This plate is the backbone of a humanoid's left thigh. Origin: the hip pitch axis on the plate's inner face; x forward, y up.

- Two drives stand on the outer side, at (0, 0) and (22, -124). Each has a body 120 mm across, a boss 96 across and 8 high that enters the plate, and six M4 on a 106 circle driven from inside. Peak torque 103 N m each.
- Knee shaft, 20 mm, at (0, -305).
- Two spacer bars with M8 threads, at (-3, -198) and (0, -252), carry an inner cheek that holds the shaft's other end.
- A link between the lower drive and the knee pulls or pushes with up to 6 kN, 27 mm inside the inner face.
- The shin swings 1 mm inside that face.
- Skin screws, M3: (-36, -70), (58, -54), (8, -225). Harnesses of 5 and 6 mm cross at (-22, -68) and (44, -57).
- 20 a year.

Both drive seats and the knee bore must stay parallel, so they are cut in one set-up from 7075-T6 plate.

The plate is 8 mm thick, the height of the drives' bosses. Round each 96 bore a ring 12 mm wide takes the six sunk M4. The pocket between the drives narrows its full thickness to 6.5 mm at the upper bore and 8.6 mm at the lower. The torque puts 103 / 0.053 / 6 = 324 N across each screw. At the lower drive the link also tips the body, with 6 x 31 = 186 N m, which adds up to 2 x 186 / 0.053 / 6 = 1170 N of pull in a screw. An M4 of class 8.8, tightened to about 4 kN, holds both.

Below the lower drive the link's force is the problem. It acts 31 mm off the plate's mid-thickness and bends the plate sideways. The edges there rise to 22 mm in ribs 4 mm wide, which makes a channel. For its width a rib is (22 / 8)³ = 21 times as stiff as the flat plate. The ribs stand outward, since the shin passes 1 mm from the inner face, and they stop 1 mm short of the drive's body.

Two pockets, between the drives and ahead of the spacer bars, are milled down to a 3 mm floor. The bars' M8 screws are countersunk from outside.

The model, in build123d:

```python
"""Left thigh plate."""

from math import acos, atan2, cos, degrees, hypot, radians, sin, tan
from build123d import *

THIGH = 305
LEAD_IN = 0.4
CLEAR = {2: 2.4, 2.5: 2.9, 3: 3.4, 4: 4.5, 5: 5.5, 6: 6.6, 8: 9}
HEAD = {2: 3.8, 2.5: 4.5, 3: 5.5, 4: 7, 5: 8.5, 6: 10, 8: 13}  # ISO 4762
SUNK = 2.24  # ISO 10642: head over thread diameter
MOUNT_SCREWS = range(30, 360, 60)
END_PLAY = 0.3  # each side of a planet
PIN_FLOOR, PIN_ROOM = 1, 0.5  # the planet pins are shut in between blind holes
CASING_WALL = 3
CASING_SKIN = 1.5
CASING_BACK = 3.5
ROTOR_ROOM = 1
END_WINDING = 3
SHAFT_END = 4.3
LEAD_D = 1.6
BOARD_T = 1.6
BOARD_SPACER = 10
COVER_WALL = 1.6
COVER_ROOM = 1.8


class LegDrive:
    """An outer-rotor motor round one planetary stage. z = 0 is the mounting face, and the output looks up.
    thinning: the share of the module that comes off each tooth; it leaves 8 minutes of arc at the output."""

    def __init__(self, **sizes):
        self.__dict__.update(sizes)
        self.sun_teeth, self.planet_teeth, self.ring_teeth = self.teeth
        self.ratio = 1 + self.ring_teeth / self.sun_teeth
        self.face = self.rise + 1
        self.mount_angles = MOUNT_SCREWS
        self.bearing_back = self.bearing_top - self.bearing[2]
        self.flange_back = self.bearing_back - 1.5
        self.gear_front = self.flange_back - 1
        self.gear_back = self.gear_front - self.gear_width
        self.cage_back = self.gear_back - END_PLAY - self.cage_t
        self.sun_shoulder = self.gear_back - self.hob_room
        self.stem_seat = self.gear_front + END_PLAY + self.nose[2] + 1.5
        self.orbit = self.module * (self.sun_teeth + self.planet_teeth) / 2
        self.stack_front = self.flange_back - self.ring_t - 1 - END_WINDING
        self.stack_back = self.stack_front - self.stack
        self.web_front = self.stack_back - END_WINDING - 1
        self.wall_front = self.web_front - self.web_t - 0.8
        self.back = self.wall_front - CASING_BACK
        self.board = self.back - BOARD_SPACER
        self.shaft_end = self.board + SHAFT_END
        self.end = self.board - BOARD_T - COVER_ROOM - COVER_WALL
        self.bore = self.od - 2 * CASING_WALL
        self.room = self.rotor_od + 2 * ROTOR_ROOM
        self.slim = self.room + 2 * CASING_SKIN
        self.lead_r = self.slim / 2 + LEAD_D / 2 + 0.3
        self.slot_floor = self.stack_front - 2
        self.backlash = round(self.thinning * self.module, 3)
        self.pin_start = self.cage_back + PIN_FLOOR + PIN_ROOM
        self.radial_z = self.flange_back + 2.6


LARGE = LegDrive(
    name="Large", od=120, boss=96, rise=8, mount_pcd=106, mount_screw=4, pilot=24, output_pcd=42, output_screw=6, dowel=5, output_depth=11.5,
    bearing=(50, 80, 13), shoulders=(57, 72), bearing_top=5.5, module=0.7, teeth=(12, 42, 96), thinning=0.03, gear_width=12, hob_room=8, needle=(8, 12, 10), pin_length=22, nose=(6, 13, 5),
    planet_room=31, cage_t=5, cage_pcd=42, cage_screw=(4, 25), ring_od=94, ring_t=3, ring_pcd=88, ring_screw=(3, 16), ring_dowel=(4, 12),
    stator_bore=74, stator_od=100, stack=16, yoke_bore=104, rotor_od=108, web_t=2.5, rotor_hub=20, rated=4, peak=12)
KNEE = (0, -THIGH)
KNEE_DRIVE = (22, -124)
PITCH_CLOCK, KNEE_CLOCK = -90, 90  # where each drive's plug points
KNEE_BEARING = (20, 37, 9)  # 6904
THIGH_SPACERS = ((-3, -198), (0, -252))
SPACER_SCREW = 8
SHELL_POSTS = ((-36, -70), (58, -54), (8, -225))
THIGH_POCKETS = (((-6, -62, 7), (26, -60, 7)), ((24, -200, 6), (25, -250, 6), (48, -194, 6)))
RIB_H, RIB_W, RIB_ENDS, RIB_FLOOR = 14, 4, (-163, -266), 3  # the channel that takes the knee link's pull, from the knee drive down
THIGH_CABLE_HOLES, THIGH_BUSH = ((44, -57), (-22, -68)), 8
FLIP = Rot(180, 0, 0)


def polar(r, angle, about=(0, 0)):
    return about[0] + r * cos(radians(angle)), about[1] + r * sin(radians(angle))


def circle_of(pcd, angles, about=(0, 0), turn=0):
    return [polar(pcd / 2, angle + turn, about) for angle in angles]


def lathe_section(*corners):
    """Half a turned section from (diameter, z) corners; a third number chamfers that corner."""
    points = []
    for k, (d, z, *edge) in enumerate(corners):
        here = Vector(d / 2, z)
        beside = [Vector(c[0] / 2, c[1]) for c in (corners[k - 1], corners[(k + 1) % len(corners)])]
        points += [here + (p - here).normalized() * edge[0] for p in beside] if edge else [here]
    return Face(Wire.make_polygon([(p.X, 0, p.Y) for p in points]))


def outline(*corners, z=0):
    """A flat face through (x, y) corners; a third number rounds that corner."""
    runs = []
    for k, (x, y, *radius) in enumerate(corners):
        here = Vector(x, y, z)
        a, b = [(Vector(c[0], c[1], z) - here).normalized() for c in (corners[k - 1], corners[(k + 1) % len(corners)])]
        if not radius:
            runs.append([here])
            continue
        half = acos(a.dot(b)) / 2
        reach = radius[0] / tan(half)
        runs.append([here + a * reach, here + (a + b).normalized() * radius[0] * (1 / sin(half) - 1), here + b * reach])
    return closed(runs)


def belt(*circles, z=0):
    """A flat face inside a band laid anticlockwise round circles (x, y, r); a negative r is a hollow."""
    normals = []
    for (x0, y0, r0), (x1, y1, r1) in zip(circles, circles[1:] + circles[:1]):
        normals.append(degrees(atan2(y1 - y0, x1 - x0) - acos((r0 - r1) / hypot(x1 - x0, y1 - y0))))
    runs = []
    for k, (x, y, r) in enumerate(circles):
        start = normals[k - 1]
        sweep = (normals[k] - start) % 360 if r > 0 else -((start - normals[k]) % 360)
        runs.append([Vector(*polar(r, start + sweep * f, (x, y)), z) for f in ((0, 0.5, 1) if r else (0,))])
    return closed(runs)


def closed(runs):
    """Arcs (three points) and corners (one), joined by straight lines."""
    edges = []
    for run, after in zip(runs, runs[1:] + runs[:1]):
        if len(run) == 3:
            edges.append(Edge.make_three_point_arc(*run))
        if (run[-1] - after[0]).length > 1e-6:
            edges.append(Edge.make_line(run[-1], after[0]))
    return Face(Wire(edges))


def raise_from(face, height, mode=Mode.ADD):
    extrude(face, amount=abs(height), dir=(0, 0, 1 if height > 0 else -1), mode=mode)


def sink(on, spots, *steps):
    """Cuts a hole of (diameter, depth) steps at each spot, down from the plane 'on'."""
    tool = lathe_section((0, 0), *steps, (0, steps[-1][1]))
    cutter = Solid.revolve(tool, 360, Axis.Z)
    add([on * Pos(x, y) * cutter for x, y in spots], mode=Mode.SUBTRACT)


def top(z):
    return Pos(0, 0, z)


def under(z):
    """A face that looks down; spots on it keep their x and change the sign of y."""
    return Pos(0, 0, z) * FLIP


def flipped(spots):
    return [(x, -y) for x, y in spots]


def drilled(on, spots, d, depth):
    sink(on, spots, (d, 0), (d, -depth))


def seat(on, spots, d, depth):
    """A reamed or bored hole with its lead-in."""
    sink(on, spots, (d + 2 * LEAD_IN, 0), (d, -LEAD_IN), (d, -depth))


def counterbored(on, spots, m, depth, sunk=None):
    sunk = sunk or m + 0.2
    sink(on, spots, (HEAD[m] + 0.5, 0), (HEAD[m] + 0.5, -sunk), (CLEAR[m], -sunk), (CLEAR[m], -depth))


def countersunk(on, spots, m, depth, hole=None):
    hole = hole or CLEAR[m]
    sink(on, spots, (SUNK * m, 0), (hole, (hole - SUNK * m) / 2), (hole, -depth))


CENTRE = [(0, 0)]


def drive_mount(on, drive, thickness, turn=0, lead_in=True):
    """The bore and screw holes that take a drive."""
    drilled(on, CENTRE, drive.boss, thickness)
    if lead_in:
        seat(on * under(-thickness), CENTRE, drive.boss, 1)
    counterbored(on, circle_of(drive.mount_pcd, drive.mount_angles, turn=turn), drive.mount_screw, thickness)


def make_right_thigh_plate():
    """Carries the pitch and knee drives; z = 0 is its inner face. Under the knee drive it is a channel, with its ribs outward."""
    r, t, (high, low) = LARGE.od / 2, LARGE.rise, RIB_ENDS
    shape = belt((0, 0, r), (*KNEE_DRIVE, r), (-96, -232, -80), (*KNEE, 29), (*KNEE_DRIVE, r))
    with BuildPart() as plate:
        with BuildSketch(Plane.XY.offset(t)) as ribs:
            add(shape)
            add(outline((-100, high), (-100, low - 20), (100, low - 20), (100, high)), mode=Mode.INTERSECT)
            with Locations(KNEE_DRIVE):
                Circle(r + 1, mode=Mode.SUBTRACT)
            with BuildSketch(mode=Mode.SUBTRACT) as channel:
                add(shape)
                offset(amount=-RIB_W)
                add(outline((-100, KNEE_DRIVE[1]), (-100, -340), (100, -340), (100, KNEE_DRIVE[1])), mode=Mode.INTERSECT)
                with Locations(KNEE_DRIVE):
                    Circle(r + 1 + RIB_W, mode=Mode.SUBTRACT)
                fillet(channel.vertices().sort_by(Axis.Y)[-2:], 5)
            add(outline((-100, low), (-100, -340), (100, -340), (100, low)), mode=Mode.SUBTRACT)
        extrude(ribs.sketch, amount=RIB_H)
        raise_from(shape, t)
        drive_mount(under(0), LARGE, t, -PITCH_CLOCK)
        drive_mount(Pos(*KNEE_DRIVE) * under(0), LARGE, t, -KNEE_CLOCK)
        for pocket in THIGH_POCKETS:
            raise_from(belt(*pocket, z=t), RIB_FLOOR - t, Mode.SUBTRACT)
        seat(under(0), flipped([KNEE]), KNEE_BEARING[0], t)
        countersunk(top(t), THIGH_SPACERS, SPACER_SCREW, t)
        drilled(top(t), SHELL_POSTS, CLEAR[3], t)
        drilled(top(t), THIGH_CABLE_HOLES, THIGH_BUSH, t)
    return plate.part


with BuildPart() as plate:
    add(mirror(make_right_thigh_plate(), Plane.XY, mode=Mode.PRIVATE))

result = plate.part
```
